Keep twenty 3 mm balls evenly spaced on a 27.5 mm circle in a gearhead's output bearing, which turns at up to 170 rpm in grease between -20 and 60 °C. The cage runs between an inner race 26.4 mm across and an outer race of 28.6 mm bore; from the ball plane, a fixed lip closes the gap 2.5 mm away on the output side, and the input side is free for 2.5 mm. The cage is laid in the outer ring first and the balls are then rolled outward into it one by one, so each place must be open toward the axis; the cage carries no load but the balls' drag, and 1,200 are wanted a year.

A light, slippery ring with twenty equal pockets is a moulding job, and PA6 runs well in grease. I make it a crown: a closed back on the lip's side and fingers between the balls, so the pockets open one way and the tool needs no slides.

The ring is 28.2 by 26.6 mm, a 0.8 mm wall, which clears the races by 0.2 mm outside and 0.1 mm inside. The pockets are 3.15 mm wide, leaving fingers about 1.2 mm thick. They go right through the wall, so the balls roll in from the axis.

The back stands 2.4 mm from the ball plane, 0.1 mm from the lip, and the fingers reach 1.2 mm the other way. Both walls have 0.5° of draft from the back. The gate sits behind a finger, in a well 0.5 mm deep, so that its stub can't rub on the lip.

The model, in CadQuery:

```python
"""Output cage. A crown with a pocket for each ball; z = 0 is the ball plane."""

from math import cos, radians, sin, tan
import cadquery as cq

RACE_PCD, BALL_D, BALLS = 27.5, 3, 20
CAGE_D, CAGE_BORE, CAGE_BACK, CAGE_FINGER, CAGE_POCKET, CAGE_DRAFT = 28.2, 26.6, 2.4, 1.2, 3.15, 0.5
GATE_WELL_R, GATE_WELL_DEPTH = 1.5, 0.5  # sinks the gate's stub under the cage's back, which runs by the lip


def polar(d, angle):
    return d / 2 * cos(radians(angle)), d / 2 * sin(radians(angle))


def half_section(*corners):
    """The half section of a round piece, through corners given as (diameter, z)."""
    return cq.Workplane("XZ").polyline([(d / 2, z) for d, z in corners]).close()


def gate_place():
    """The floor of the well, behind one finger of the cage."""
    return cq.Vector(*polar((CAGE_D + CAGE_BORE) / 2, 180 / BALLS), GATE_WELL_DEPTH - CAGE_BACK)


def gate_well():
    return cq.Workplane("XY").sphere(GATE_WELL_R).translate(gate_place() - cq.Vector(0, 0, GATE_WELL_R))


draft = 2 * (CAGE_BACK + CAGE_FINGER) * tan(radians(CAGE_DRAFT))
cage = half_section(
    (CAGE_BORE, -CAGE_BACK), (CAGE_D, -CAGE_BACK), (CAGE_D - draft, CAGE_FINGER), (CAGE_BORE + draft, CAGE_FINGER)
).revolve(360, (0, 0), (0, 1))
pocket = (
    cq.Workplane("YZ")
    .center(0, CAGE_POCKET / 2)
    .slot2D(2 * CAGE_POCKET, CAGE_POCKET, 90)
    .extrude(BALL_D / 2, both=True)
)
pockets = (
    cq.Workplane("XY")
    .polarArray(RACE_PCD / 2, 0, 360, BALLS)
    .eachpoint(lambda loc: pocket.val().moved(loc))
)

result = cage.cut(pockets).cut(gate_well())
```
